Datum: midway between two frame rails, level with the rear pair of mounting screws; heights from the mounting face.

- Carries a wheelchair's battery under its electronics tray, and a floor-tag reader, hung ahead of the battery.
- Mounting: four M5 screws from below, at 0 and 150 mm forward, 187.5 mm to each side. The rails' outer faces are at ±200 mm.
- Battery: 100 long × 320 wide × 105 mm high, 5.4 kg, its base 133 mm down. Two M6 screws enter it from below, 32 mm forward and 120 mm to each side. It must slide out rearward.
- A brake-release slide moves in the top 13 mm, above the battery.
- Tag reader: two M4 screws, 130 mm forward and 45 mm to each side.
- The motors begin 190 mm forward.
- Jolts of 5 g; road spray; 10 a year.

A hat section does this in one piece: a floor, two walls, and two flanges that go up against the mounting face. Four bends in 2 mm 5052 need no welding, and 5052 takes a 2.5 mm inside radius without cracking.

The walls stand 332 mm apart inside, which gives the battery 6 mm each side. The tray is 135 mm high, so the battery's top stays 28 mm below the mounting face and well clear of the release slide.

Both ends stay open. The battery slides out rearward once its two screws are removed, and water runs off. The tray is 192 mm long, from 20 mm behind the rear screws to 172 mm forward, which leaves 18 mm to the motors.

At 5 g, battery and reader pull about 270 N. The battery is centred over its own screws, only 32 mm ahead of the rear mounting pair, so each rear mounting screw takes about 105 N and each front one about 31 N, which is little for an M5. The open ends are deburred because hands reach past them, and the whole tray is powder coated against spray.

The part in CadQuery (millimetres):

```python
"""Battery tray.

x points forward, y to the left, z up. The origin lies midway between the rails, 270 mm ahead of the rear
mounting screws, on the underside of the tray's floor, 135 mm below the mounting face.
"""

import cadquery as cq

SIDES = (-1, 1)  # right, left
CLEAR = {3: 3.4, 4: 4.5, 5: 5.5, 6: 6.6, 8: 9, 10: 11}  # clearance holes, ISO 273
TUBE = 25
FRAME_Y = 200  # outer face
RAIL_Y = FRAME_Y - TUBE / 2
LOWER_Z = 305
FLOOR_BOLT_X = (-380, -270, -120, -30)
SHEET_T, SHEET_R = 2, 2.5
BATTERY_X = -238
TRAY_X = (-290, -98)
TRAY_Y = 168
TRAY_Z = 168
BATTERY_BOLTS, TAG_X, TAG_BOLTS = [(BATTERY_X, k * 120) for k in SIDES], -140, [(0, -45), (0, 45)]


def rods(points, d, start, end):
    """Cylinders along z at the points: bosses to add, or holes to take away."""
    return cq.Workplane("XY", origin=(0, 0, start)).pushPoints(points).circle(d / 2).extrude(end - start)


def around(centre, points):
    return [(centre[0] + x, centre[1] + y) for x, y in points]


FLOOR_BOLTS = [(x, k * RAIL_Y) for x in FLOOR_BOLT_X for k in SIDES]
TRAY_BOLTS = [p for p in FLOOR_BOLTS if TRAY_X[0] < p[0] < TRAY_X[1]]
TRAY_HOLES = [(BATTERY_BOLTS, CLEAR[6]), (around((TAG_X, 0), TAG_BOLTS), CLEAR[4])]
TRAY_H = LOWER_Z - SHEET_T - TRAY_Z

y, t = TRAY_Y - SHEET_T / 2, SHEET_T / 2
upper = [(1 - FRAME_Y, TRAY_H), (t - y, TRAY_H), (t - y, SHEET_T),
         (y - t, SHEET_T), (y - t, TRAY_H), (FRAME_Y - 1, TRAY_H)]
lower = [(FRAME_Y - 1, TRAY_H - SHEET_T), (TRAY_Y, TRAY_H - SHEET_T), (TRAY_Y, 0),
         (-TRAY_Y, 0), (-TRAY_Y, TRAY_H - SHEET_T), (1 - FRAME_Y, TRAY_H - SHEET_T)]
tray = (
    cq.Workplane("YZ", origin=(TRAY_X[0], 0, 0))
    .polyline(upper + lower)
    .close()
    .extrude(TRAY_X[1] - TRAY_X[0])
)

# insides of the bends, then their outsides
tray = (
    tray.edges("|X")
    .filter(lambda e: abs(e.Center().y) < TRAY_Y + t and t < e.Center().z < TRAY_H - t)
    .fillet(SHEET_R)
)
tray = (
    tray.edges("|X")
    .filter(lambda e: abs(e.Center().y) < TRAY_Y + t and not t < e.Center().z < TRAY_H - t)
    .fillet(SHEET_R + SHEET_T)
)

for points, d in TRAY_HOLES:
    tray = tray.cut(rods(points, d, 0, SHEET_T))
tray = tray.cut(rods(TRAY_BOLTS, CLEAR[5], TRAY_H - SHEET_T, TRAY_H))

result = tray
```
